Two latches, one on each side, hold the battery door of a surveying instrument shut against its foam seal, with about 20 N on each, and a fingernail must free them. Measure from the side cover's mounting plane, and from the door's middle line. The PC-ABS door offers a flat seat 17.5 mm out from the plane, starting 38.5 mm from the middle and about 5 mm wide, in a notch 24 mm long. The cover's side stands 51 mm from the middle up to 7 mm, then bevels inward. At its foot is a catch: a pocket 24 mm long, 1 mm deep and 2.5 mm high. Nothing may reach below the plane. Sun, rain and frost to -20 °C; 600 pieces a year.

A spring arm and a hook in one moulding do this without a pin or a metal spring. PC-ABS matches the door, so the foot can be welded to its seat by ultrasound. Flat on flat the melt starts unevenly and the weld is weak, so the underside has six pointed ridges 0.4 mm high and 4 mm apart, which melt into the seat. They run along the mould's opening direction, from 0.5 mm short of the foot's inner end out to the arm.

From the foot the arm slopes out over the bevel, then runs down the cover's side. It is 2 mm thick and 23 mm wide, about 17 mm long along its path. The hook reaches 0.85 mm into the pocket and ends 0.3 mm above the plane. Lifting it out by 0.85 mm strains the arm's root by about 1 %, which PC-ABS stands repeatedly, and takes a little over 20 N.

The 20 N from the seal pull along the arm's lower part, so they don't open the hook. The ridge 0.8 mm high near the free end doesn't give the nail the hold it needs: it stands on the arm's outer face, and the hook must be pulled outward. Behind the plain free end the gap to the cover's side is 0.3 mm, too narrow for a nail of about 0.5 mm. So the free end has a nail recess in the middle of its inner side, 14 mm wide and up to 2.5 mm above the plane, with the hook left out there and the arm thinned by 1 mm. It gives the nail a gap of 1 mm. The lip that remains is 1 mm thick and 2.2 mm high; 20 N at its edge bend it with about 20 MPa, and PC-ABS bears about 50. Below the plane a fingertip has only 9 mm up to the display's seat, so the reach is tight and is to be tried on the first latches. The 9 mm of hook that remain carry the 20 N at under 3 MPa. The ends of the arm have 1 degree of draft.

The model, in FreeCAD:

```python
"""Door latch."""

import math

import FreeCAD as App
import Part
from FreeCAD import Vector

FRAME_Y = 51
LATCH_W = 23
LATCH_FOOT = 38.5
LATCH_SEAT = 17.5
CATCH_H = 2.5
LATCH_RIDGE = 0.8
NAIL_W = 14
WELD_RIDGE = 0.4
WELD_RIDGES_AT = (-10, -6, -2, 2, 6, 10)


def outline(points):
    """A polygon in the XZ plane; a point's third number rounds that corner."""
    corners = [Vector(p[0], 0, p[1]) for p in points]
    arcs, ends = [], []
    for i, (corner, point) in enumerate(zip(corners, points)):
        if len(point) < 3:
            arcs.append(None)
            ends.append((corner, corner))
            continue
        r = point[2]
        to_last = (corners[i - 1] - corner).normalize()
        to_next = (corners[(i + 1) % len(corners)] - corner).normalize()
        half = to_last.getAngle(to_next) / 2
        inward = (to_last + to_next).normalize()
        start = corner + to_last * (r / math.tan(half))
        middle = corner + inward * (r / math.sin(half) - r)
        end = corner + to_next * (r / math.tan(half))
        arcs.append(Part.Arc(start, middle, end).toShape())
        ends.append((start, end))
    edges = []
    for i, arc in enumerate(arcs):
        if arc:
            edges.append(arc)
        edges.append(Part.LineSegment(ends[i][1], ends[(i + 1) % len(ends)][0]).toShape())
    return Part.Face(Part.Wire(edges))


def section(x, points):
    """A closed polygon of (y, z) points at x."""
    return Part.makePolygon([Vector(x, y, z) for y, z in points + points[:1]])


def pad(size, x, length, taper):
    """A rectangle around the X axis, extruded from x towards -X."""
    inset = length * math.tan(math.radians(taper))
    wires = []
    for at, d in ((x, 0), (x - length, inset)):
        w, h = size[0] / 2 - d, size[1] / 2 - d
        wires.append(section(at, [(-w, -h), (w, -h), (w, h), (-w, h)]))
    return Part.makeLoft(wires, True, True)


def weld_ridge(y, under, x, length, taper):
    """A ridge with 45 degree flanks, extruded from x towards -X."""
    inset = length * math.tan(math.radians(taper))
    wires = []
    for at, d in ((x, 0), (x - length, inset)):
        top = under + 0.3 - d
        tip = under - WELD_RIDGE + d * math.sqrt(2)
        w = top - tip
        wires.append(section(at, [(y - w, top), (y, tip), (y + w, top)]))
    return Part.makeLoft(wires, True, True)


side, crest = FRAME_Y, FRAME_Y + 2 + LATCH_RIDGE
finger_ridge = [(side + 2, 4), (crest, 4.3), (crest, 5.3), (side + 2, 6.2)]
hook = [(side + 0.3, 0.3), (side + 2, 0.3), *finger_ridge, (side + 2, 8, 3), (45.5, LATCH_SEAT + 2.2, 3), (LATCH_FOOT, LATCH_SEAT + 2), (LATCH_FOOT, LATCH_SEAT + 0.04),
        (44.5, LATCH_SEAT - 0.03, 1), (side, 7.3, 1), (side, CATCH_H), (side - 0.85, CATCH_H), (side - 0.85, CATCH_H - 0.5)]

latch = outline(hook).translated(Vector(0, -LATCH_W, 0)).extrude(Vector(0, 2 * LATCH_W, 0))
latch = latch.common(pad((LATCH_W, 60), crest, 20, 1))
latch = latch.cut(pad((NAIL_W, 2 * CATCH_H), side + 1, 2, -1))  # a fingernail lifts the hook here
under = LATCH_SEAT - 0.04  # the foot's underside, where it meets the arm
# they melt into the door's seat, and have the underside's draft
ridges = [weld_ridge(y, under, 45, 6, 0.5) for y in WELD_RIDGES_AT]
latch = latch.fuse(ridges).removeSplitter()

result = latch
Part.show(result)
```
